- A hand knob that locks a slide block on a round post. Four such blocks carry the lid of a laboratory shaker.
- Datum: the block's outer face, on the knob's horizontal axis. An M6 thread runs in from there to the post, whose surface lies 9.75 mm deep.
- The knob must press on the post with about 1,250 N, which takes 1.5 N m. Half a turn to one turn releases it.
- Two fingers turn it, with at most 40 N each and no tools.
- Room: 45 mm outwards from the datum, and 47 mm from the axis down to the housing. The edges of lid and tray stand up to 2 mm beyond the datum.
- It shakes with the tray at up to 2,500 rpm, and is wiped with detergent and 70% ethanol.
- 8,000 a year.

Hand force sets the size. For 1.5 N m from two fingers at 40 N, they must push at a radius of at least 1.5 / (2 x 40) = 0.0188 m. A fingertip pushes on a wing's side, with its middle about 5 mm in from the end. Wings that end at 19.5 mm would be pushed at 14.5 mm, and that asks for 1.5 / (2 x 0.0145) = 52 N, 12 N too much. So the wings end at a radius of 26 mm, which the room allows. Fingers at 21 mm then push with 1.5 / (2 x 0.021) = 36 N. That is close to the limit and should be tested. Three wings give the fingers something to push against, even when wet.

The thread and the tip that presses on the post must be steel, so glass-filled nylon is moulded round an M6 x 30 hexagon bolt. The bolt's head, buried in the hub, takes the torque. 14 mm of it stands out: 9.75 mm to reach the post, and a gap of about 4 mm that keeps the knob from meeting the block first.

A 6 mm neck sets the wings 10 mm out from the block, past the edges of lid and tray, so fingers can get round them.

Solid wings would sink as they cool. Pockets 12 mm deep, open towards the block, leave side walls of about 2.3 mm. The wings' outer faces have 0.75° of draft.

The part in OpenSCAD (millimetres):

```openscad
// Knob. The origin is on its axis at the inner end of the neck, 4.25 mm outside the block's face when tight; z points outwards.

$fn = 96;

DRAFT = 0.75;
KNOB_R = 26;  // fingers push about 5 mm further in
KNOB_HUB = 14.5;
KNOB_L = 22;
KNOB_NECK = 6;
KNOB_STUD = 30;
KNOB_SEAT = 16;
EPS = 0.01;

// A convex outline with corners rounded by r at height z0, run to z1 and narrowing by the draft angle.
module drafted(corners, r, z0, z1, angle = DRAFT) {
    inset = (z1 - z0) * tan(angle);
    hull() {
        translate([0, 0, z0])
            linear_extrude(EPS)
                offset(r = r) offset(delta = -r) polygon(corners);
        translate([0, 0, z1 - EPS])
            linear_extrude(EPS)
                offset(r = r - inset) offset(delta = -r) polygon(corners);
    }
}

// ISO 4017 M6.
module make_bolt(length) {
    cylinder(r = 5 / cos(30), h = 4, $fn = 6);
    rotate_extrude()
        polygon([[0, -length], [2.4, -length], [3, 0.6 - length], [3, EPS], [0, EPS]]);
}

module wings() {
    for (a = [0, 120, 240])
        rotate([0, 0, a])
            drafted([[0, -6.8], [KNOB_R, -2.3], [KNOB_R, 2.3], [0, 6.8]],
                    1.2, KNOB_NECK, KNOB_L);
}

// The neck widens up to the wings, the hub narrows from there by the draft angle.
module hub() {
    top_r = KNOB_HUB / 2 - (KNOB_L - KNOB_NECK) * tan(DRAFT);
    rotate_extrude()
        polygon([
            [0, 0],
            [KNOB_HUB / 2 - 0.2, 0],
            [KNOB_HUB / 2, KNOB_NECK],
            [top_r, KNOB_L],
            [0, KNOB_L]
        ]);
}

module pockets() {
    for (a = [0, 120, 240])
        rotate([0, 0, a])
            drafted([[8.2, -3], [21.5, -0.8], [21.5, 0.8], [8.2, 3]],
                    0.8, KNOB_NECK - EPS, KNOB_L - 4);
}

difference() {
    union() {
        wings();
        hub();
    }

    // Sloping top of the wings
    rotate_extrude()
        polygon([
            [5.5, KNOB_L],
            [KNOB_R + 1, KNOB_L - 1.5],
            [KNOB_R + 1, KNOB_L + 1],
            [5.5, KNOB_L + 1]
        ]);

    // Shallow recess in the top
    rotate_extrude()
        polygon([
            [0, KNOB_L - 0.3],
            [4.5, KNOB_L - 0.3],
            [5, KNOB_L],
            [5, KNOB_L + 1],
            [0, KNOB_L + 1]
        ]);

    pockets();

    translate([0, 0, KNOB_SEAT])
        make_bolt(KNOB_STUD);
}
```
